The piece that turns the corner between a robot's elbow joint and its forearm. Measure from the seam with the joint, along the joint's axis.
- Joint side: a spigot 100 across and 12 long, with eight radial M4 threads 5 from the seam and a 4 mm clocking pin 4.5 from it, on the forearm's side.
- Forearm side: its axis is square to the joint's and 59.1 from the seam; its own seam lies 72 from the joint's axis. Spigot 66 across and 18 long, with ten radial M4 threads 7 from its seam and a 3 mm pin 4.5 from it, on the side away from the joint. Each pin stands midway between two threads.
- Rubber bands cover the screws, 10 wide at the joint and 14 at the forearm, 1.3 thick, flush with outsides of 113 and 75.
- Three leads pass from one side to the other with an easy bend.
- Up to 200 N m of bending at the forearm, in both directions.
- People work beside it: no sharp edges, closed against dust. 150 a year.

I cast this in sand, in A356, have it heat-treated to T6, then mill both mouths, drill and paint it. One hollow piece with a closed end needs no cover and no seal there.

At the forearm's mouth, the step for the band leaves 72.4 outside over a 66 bore. 200 N m on that ring gives 17 MPa, and perhaps 27 between the ten screw holes. Elsewhere the wall is 4 mm or more, but the weak place is the branch's root, which bends the barrel's 4 mm wall. On a ring 69 in mean diameter and 4 thick, 200 N m gives 13 MPa, and the piping handbooks' factor of about 5 for such a tee makes that some 70. Untreated, A356 yields at about 80, so the casting needs its T6 treatment, which brings it to 165. Against endless reversals even that bears only about 60. The joint's motor peaks at 150 N m, which makes some 53; only its slipping brake gives 200, and that seldom.

The barrel is 113 across and ends 119 from the seam in a shallow dome. The forearm's branch reaches to 96.6, and the rest leaves room for the 6 mm blend and the dome's rounded edge, so nothing sharp faces a person there. On the branch, the step for the band cuts 4.5 into the blend, which would leave a sharp, bare corner up to 2 above the band. I round it to 0.5 before the piece is painted.

Each mouth has a bored socket with a lead-in, countersunk holes for the radial screws and a notch for the pin. The steps for the bands are 1.3 deep, since in steps of 1 the bands would stand 0.3 proud, and the countersinks start from the steps' floors. The last 0.3 costs the forearm's mouth little: with 73 outside, its 17 MPa would be 16.

Inside, the two rooms meet with a 5 mm blend, but the forearm's spigot reaches in to 54 from the joint's axis and stands in front of it. The leads slide over the chamfered edge of the spigot's bore when they are pulled through.

The part in build123d (millimetres):

```python
"""Elbow. The seam with the joint is at z = 0 and the piece lies below it; the forearm's branch points along +x."""

import math
from collections import namedtuple
from types import SimpleNamespace
from build123d import *

PITCH = {2: 0.4, 3: 0.5, 4: 0.7, 5: 0.8, 6: 1, 8: 1.25, 12: 1.75}
CLEARANCE = {3: 3.4, 4: 4.5, 5: 5.5, 6: 6.6, 8: 9}
SUNK_HEAD = 2.24  # ISO 10642 head over thread diameter
DOWN = (0, 0, -1)
RIGHT = (1, 0, 0)
WRIST_OFFSET = 109.15
ELBOW_BRANCH = 72
ELBOW_LENGTH = 119
ELBOW_CROWN = 5.5
LARGE = SimpleNamespace(
    name="Large", r=59.5, wall=4, mouth=2.3, branch_z=62.2, branch_x=73.6, branch_r=56.5, blend=3, window=(48, 41),
    rim_z=106, slant=14, top=130, cap_r=57, cap_edge=6, cap_floor=124, boss_z=89, boss_r=4.5, cap_screws=(51, 4, 45),
    m=4, spigot_r=50, spigot=12, spigot_bore_r=43, band=10, seam_screws=8, seam_screw=12, slide_t=2,
    face=6, ring_z=20, back=38, gear_r=55, out_r=42.5, flex_r=31.5, pilot_r=36, out_circle_r=38.5, gear_circle_r=51, screws=12, out_screw=14, gear_screw=35, o_ring=(66, 1.5),
    flange_t=4, seat=47, ledge=57, hub_end=52, can_r=46, can_floor=75, can_back=84, bearing=(21, 7), seal=(20, 5),
    stator_r=42.5, gap_r=31.5, rotor_r=25.5, stack=(55, 68), winding=5.5, rim=2.2, shaft_r=15, end_grip=0.02, tube_r=11, tube_wall=2, journal_r=10, tube_bearing=(12.5, 4), groove=0.7, circlip_t=1.5,
    pin_r=33, slot_r=51.5, star_arm=8, clutch_r=19, shim_r=20, seam_pin=(4, 12), stack_pin=(3, 16, 195), standoff_r=38, wire_d=2.4, phase_d=1.8, pole=3.5, pole_hole=1.9, plug=(5.2, 11.4, 17), plug_hole=13)
SMALL = SimpleNamespace(
    name="Small", r=38.5, wall=3.5, mouth=1.8, branch_z=43.65, branch_x=51, branch_r=37.5, blend=4, window=(30, 28),
    rim_z=70.5, slant=20, top=99, cap_r=35, cap_edge=6.5, cap_floor=90, boss_z=55, boss_r=3.8, cap_screws=(31.4, 3, 60),
    m=3, spigot_r=33, spigot=9, spigot_bore_r=27, band=8, seam_screws=6, seam_screw=8, slide_t=1.5,
    face=4, ring_z=14, back=27, gear_r=35, out_r=25, flex_r=17.7, pilot_r=20, out_circle_r=22, gear_circle_r=32, screws=8, out_screw=10, gear_screw=25, o_ring=(36.5, 1),
    flange_t=3, seat=33, ledge=40, hub_end=37, can_r=27.5, can_floor=52, can_back=59, bearing=(13, 5), seal=(12, 4),
    stator_r=25, gap_r=17.5, rotor_r=13, stack=(39, 47), winding=4, rim=1.6, shaft_r=8.5, end_grip=0.013, tube_r=5, tube_wall=1.5, journal_r=4.5, tube_bearing=(7, 3), groove=0.35, circlip_t=1,
    pin_r=19.4, slot_r=31.8, star_arm=4, clutch_r=10.5, shim_r=10.5, seam_pin=(3, 8), stack_pin=(2, 12, 90), standoff_r=22, wire_d=1.7, phase_d=1.3, pole=2.5, pole_hole=1.2, plug=(4.2, 8.4, 16), plug_hole=9.5)
ROOT = SimpleNamespace(name="Forearm", branch_r=SMALL.branch_r, m=4, spigot_r=SMALL.spigot_r, spigot=18, band=14, seam_screws=10, seam_screw=10, seam_pin=SMALL.seam_pin)
BAND_T = 1.3  # the rubber bands' thickness, and the depth of their steps
LEAD_IN = 0.5
SEAM_PIN_Z = 4.5
NOTCH_PLAY = 0.04
ELBOW_Z = LARGE.branch_x - WRIST_OFFSET + SMALL.branch_z + SMALL.branch_x
Drilled = namedtuple("Drilled", "kind size at along depth blind pitch")


def holes(kind, size, points, along, depth, blind=False, pitch=None):
    """Holes of one kind: "clear", "sunk", "tapped" or "sunk and tapped" for a metric size, "plain" or "reamed" for a diameter."""
    return [Drilled(kind, size, Vector(p), Vector(along), depth, blind, pitch or PITCH.get(size)) for p in points]


def polar(r, angle, z=0):
    return Vector(r * math.cos(math.radians(angle)), r * math.sin(math.radians(angle)), z)


def radial(kind, size, r, count, z, depth):
    return [hole for k in range(count) for angle in [360 * (k + 0.5) / count] for hole in holes(kind, size, [polar(r, angle, z)], polar(-1, angle), depth)]


def drill_size(hole):
    if hole.kind in ("clear", "sunk"):
        return CLEARANCE[hole.size]
    return round(hole.size - hole.pitch + 0.001, 1) if "tapped" in hole.kind else hole.size


def drill(*groups):
    """Cuts holes in the piece that is being built. Blind ones end in the drill's point."""
    cutters = []
    for hole in (hole for group in groups for hole in group):
        core = drill_size(hole) / 2
        r = hole.size / 2 if "tapped" in hole.kind else core
        head = SUNK_HEAD * hole.size / 2
        side = [(head, -0.3), (head, 0), (r, head - r)] if "sunk" in hole.kind else [(r, -0.3)]
        if not hole.blind:
            side += [(r, hole.depth + 0.3), (0, hole.depth + 0.3)]
        elif hole.kind == "tapped":
            bottom = hole.depth + 3 * hole.pitch
            side += [(r, hole.depth), (core, hole.depth), (core, bottom), (0, bottom + 0.6 * core)]
        else:
            side += [(r, hole.depth), (0, hole.depth + 0.6 * r)]
        cutters.append(turn([(0, -0.3), *side], Mode.PRIVATE, Plane(hole.at, z_dir=hole.along)))
    add(cutters, mode=Mode.SUBTRACT)


def chamfered(profile):
    """The corners of a turned profile. A third number at a corner is its chamfer."""
    corners = []
    for before, corner, after in zip(profile[-1:] + profile, profile, profile[1:] + profile[:1]):
        if len(corner) == 2:
            corners.append(corner)
            continue
        for other in (before, after):
            share = corner[2] / math.dist(corner[:2], other[:2])
            corners.append((corner[0] + (other[0] - corner[0]) * share, corner[1] + (other[1] - corner[1]) * share))
    return corners


def turn(profile, mode=Mode.ADD, about=Plane.XY, rounded=False):
    """Revolves a profile of (radius, height) about a plane's normal. Its corners are chamfered, or rounded."""
    with BuildSketch(Plane(about.origin, x_dir=about.x_dir, z_dir=-about.y_dir)) as half:
        if rounded:
            add(outline(profile))
        else:
            Polygon(*chamfered(profile), align=None)
    return revolve(half.sketch, Axis(about.origin, about.z_dir), mode=mode)


def ring(inner, outer, low, high, chamfer=0):
    edge = (chamfer,) if chamfer else ()
    return [(inner, low, *(edge if inner else ())), (outer, low, *edge), (outer, high, *edge), (inner, high, *(edge if inner else ()))]


def outline(corners):
    """A polygon. A third number at a corner is its radius."""
    if sum(a[0] * b[1] - a[1] * b[0] for a, b in zip(corners, corners[1:] + corners[:1])) < 0:
        corners = corners[::-1]
    with BuildSketch() as shape:
        Polygon(*[corner[:2] for corner in corners], align=None)
        for corner in corners:
            if len(corner) == 3:
                fillet(shape.vertices().sort_by_distance((*corner[:2], 0))[0], corner[2])
    return shape.sketch


def slab(corners, thickness, plane=Plane.XY, mode=Mode.ADD):
    return extrude(plane * outline(corners), thickness, dir=plane.z_dir, mode=mode)


def oblong(width, height, r=0, x=0, y=0):
    return [(x + sx * width / 2, y + sy * height / 2, *((r,) if r else ())) for sx, sy in ((-1, -1), (1, -1), (1, 1), (-1, 1))]


def spot(frame, *point):
    return (frame * Pos(*point)).position


def way(frame, direction):
    return spot(frame, direction) - frame.position


def branch_plane(z):
    return Plane((0, 0, z), x_dir=DOWN, z_dir=RIGHT)


def seam_holes(j, frame=Location()):
    """The radial screws of a seam, in the piece that takes the spigot. The frame's z points out of its mouth."""
    return [hole._replace(at=spot(frame, hole.at), along=way(frame, hole.along)) for hole in radial("sunk", j.m, j.branch_r - BAND_T, j.seam_screws, -j.band / 2, j.branch_r - BAND_T - j.spigot_r)]


def notch(j):
    """Width and depth of the notch in a socket's mouth that takes the spigot's pin and keeps the joint's zero."""
    return j.seam_pin[0] + NOTCH_PLAY, SEAM_PIN_Z + j.seam_pin[0] / 2 + 0.5


def cut_notch(j, frame=Location()):
    width, depth = notch(j)
    slab(oblong(10, width, x=j.spigot_r + 3), depth + 1, Plane(frame).offset(-depth), Mode.SUBTRACT)


def cut_socket(j, frame):
    """The bore for a spigot with its lead-in and notch, the step for the seam band and the radial screw holes."""
    turn([(0, -j.spigot - 0.3), (j.spigot_r, -j.spigot - 0.3), (j.spigot_r, -LEAD_IN), (j.spigot_r + LEAD_IN + 1, 1), (0, 1)], Mode.SUBTRACT, Plane(frame))
    cut_notch(j, frame)
    turn(ring(j.branch_r - BAND_T, j.branch_r + 3, -j.band, 1), Mode.SUBTRACT, Plane(frame))
    drill(seam_holes(j, frame))


def branch_frame(z, length):
    return Location(branch_plane(z).offset(length))


def tee(barrel, branch, branch_z, blend, rounded=False):
    """A barrel with a branch that flows into it."""
    with BuildPart() as body:
        turn(barrel, about=Plane.XY.rotated((0, 0, 180)), rounded=rounded)
        turn(branch, about=branch_plane(branch_z))
        fillet([edge for edge in body.edges() if edge.geom_type not in (GeomType.LINE, GeomType.CIRCLE)], blend)
    return body.part


ELBOW_SOCKET = branch_frame(-ELBOW_Z, ELBOW_BRANCH)


def crown(inset):
    """The shallow dome that closes the elbow's barrel."""
    r, end = LARGE.branch_r - inset, inset - ELBOW_LENGTH
    return [(0, end), (r / 2, end + 0.7, 200), (r, end + ELBOW_CROWN, 11 - inset)]


def elbow_skin(stock=0):
    """The elbow's outside. The pattern has stock on both mouths."""
    return tee([*crown(0), (LARGE.branch_r, stock), (0, stock)], ring(0, SMALL.branch_r, 0, ELBOW_BRANCH + stock), -ELBOW_Z, 6, rounded=True)


def elbow_room(reach=30):
    inner, mouth_r = LARGE.branch_r - LARGE.wall, LARGE.spigot_r - 1.5
    barrel = [*crown(LARGE.wall), (inner, -20), (mouth_r, -15), (mouth_r, reach), (0, reach)]
    return tee(barrel, ring(0, SMALL.spigot_r - 1.5, 0, ELBOW_BRANCH + reach), -ELBOW_Z, 5, rounded=True)


with BuildPart() as piece:
    add(elbow_skin())
    add(elbow_room(), mode=Mode.SUBTRACT)
    cut_socket(LARGE, Location())
    cut_socket(ROOT, ELBOW_SOCKET)
    band_end = ELBOW_BRANCH - ROOT.band  # here the band's step cuts the blend, and its corner stands bare
    shoulder = piece.faces().filter_by(Axis.X).filter_by_position(Axis.X, band_end - 0.1, band_end + 0.1)[0]
    fillet(shoulder.outer_wire().edges(), 0.5)

result = piece.part
```
